A monitor arm has its first section made of two equal bars, one above and one below the 30 mm thick pieces that they join; M8 pivot bolts pass through both, 145 mm apart. Near each pivot, 22 mm from it and 20° off the bar's centreline on the same side, a 5 mm stop dowel must stand 6 mm out of the bar to meet a heel on the piece between. Someone may push the screens with 50 N at 430 mm from the pivot when the arm is at its stop. The arm needs two bars, which makes 200 a year.

At the stop, 50 x 430/22 gives 980 N on a dowel if one bar takes it all. That shears the 5 mm pin with 50 MPa. The hole is 6 mm deep, but its lead-in and the dowel's chamfer take 0.5 mm each, so 5 mm bear, with a mean of 39 MPa. The load acts 3.5 mm outside that length, so the pressure at its outer end is 1 + 6 x 6/5 = 8.2 times the mean, about 320 MPa. That is more than the 276 MPa at which aluminium 6061-T6 yields in tension, but the wall of a hole yields only at about 1.4 times as much, 386 MPa. The bar just manages without a steel insert.

The dowel holes lie symmetrically about the bar's middle, 51.8 mm out and 7.5 mm to one side. Turned over end for end, the same bar therefore serves above and below, and one part covers all 200.

The bar is 30 mm wide with round ends about each pivot, which leaves 10.5 mm beside the 9 mm bolt holes and no corner to catch a sleeve. It is 24 mm thick. It is milled from bar and anodised.

CAD program (build123d, mm):

```python
"""Swing bar."""

from build123d import *

UP = (0, 0, 1)
DOWN = (0, 0, -1)
RIGHT = (1, 0, 0)
FAR = (0, 1, 0)
ORIGIN = (0, 0, 0)


def both(half, middle=0):
    return middle - half, middle + half


def grid(xs, ys, zs):
    """Every point with one of these x, y and z."""
    xs, ys, zs = ([v] if isinstance(v, (int, float)) else v for v in (xs, ys, zs))
    return [(x, y, z) for x in xs for y in ys for z in zs]


def polar(pivot, angle, out, aside=0):
    """The point that lies so far out from a pivot at an angle, and so far to the left of that line."""
    return tuple(Vector(pivot) + Vector(out, aside).rotate(Axis.Z, angle))[:2]


CLEAR = {3: 3.4, 4: 4.5, 5: 5.5, 6: 6.6, 8: 9}
LEAD_IN = 0.5
DOWEL = 5
DOWEL_L = 12
SWING_W = 30
SWING_BAR_T = 24
SWING_BAR_L = 145
STOP_PIN_R = 22
STOP_PIN_ANGLE = 20


def at(point, way=UP, x=None):
    """A place whose z runs along way."""
    return Plane(origin=point, x_dir=x or (FAR if abs(way[0]) == 1 else RIGHT), z_dir=way).location


def bosses(points, way, diameter, length, mode=Mode.ADD):
    with Locations(*[at(p, way) for p in points]):
        Cylinder(diameter / 2, length, align=(Align.CENTER, Align.CENTER, Align.MIN), mode=mode)


def drilled(points, way, diameter, depth):
    bosses(points, way, diameter, depth, Mode.SUBTRACT)


def coned(points, way, wide, narrow, depth, below=0):
    with Locations(*[at(p, way) * Pos(0, 0, below) for p in points]):
        Cone(wide / 2, narrow / 2, depth, align=(Align.CENTER, Align.CENTER, Align.MIN), mode=Mode.SUBTRACT)


def blind(points, way, diameter, depth):
    """A hole that ends in the drill's point."""
    drilled(points, way, diameter, depth)
    coned(points, way, diameter, 0, 0.3 * diameter, depth)


def seat(points, way, diameter, depth):
    """A bore for a fit, with its lead-in."""
    drilled(points, way, diameter, depth)
    coned(points, way, diameter + 2 * LEAD_IN, diameter, LEAD_IN)


def dowelled(points, way):
    """Reamed holes that take half a dowel."""
    seat(points, way, DOWEL, DOWEL_L / 2)
    blind(points, way, DOWEL - 0.2, DOWEL_L / 2 + 1)


def stop_pins(z):
    x, y = polar(ORIGIN, STOP_PIN_ANGLE, STOP_PIN_R)
    return grid(both(SWING_BAR_L / 2 - x), y, z)


with BuildPart() as bar:
    with BuildSketch():
        SlotCenterToCenter(SWING_BAR_L, SWING_W)
    extrude(amount=SWING_BAR_T)
    drilled(grid(both(SWING_BAR_L / 2), 0, 0), UP, CLEAR[8], SWING_BAR_T)
    dowelled(stop_pins(SWING_BAR_T), DOWN)

result = bar.part
```
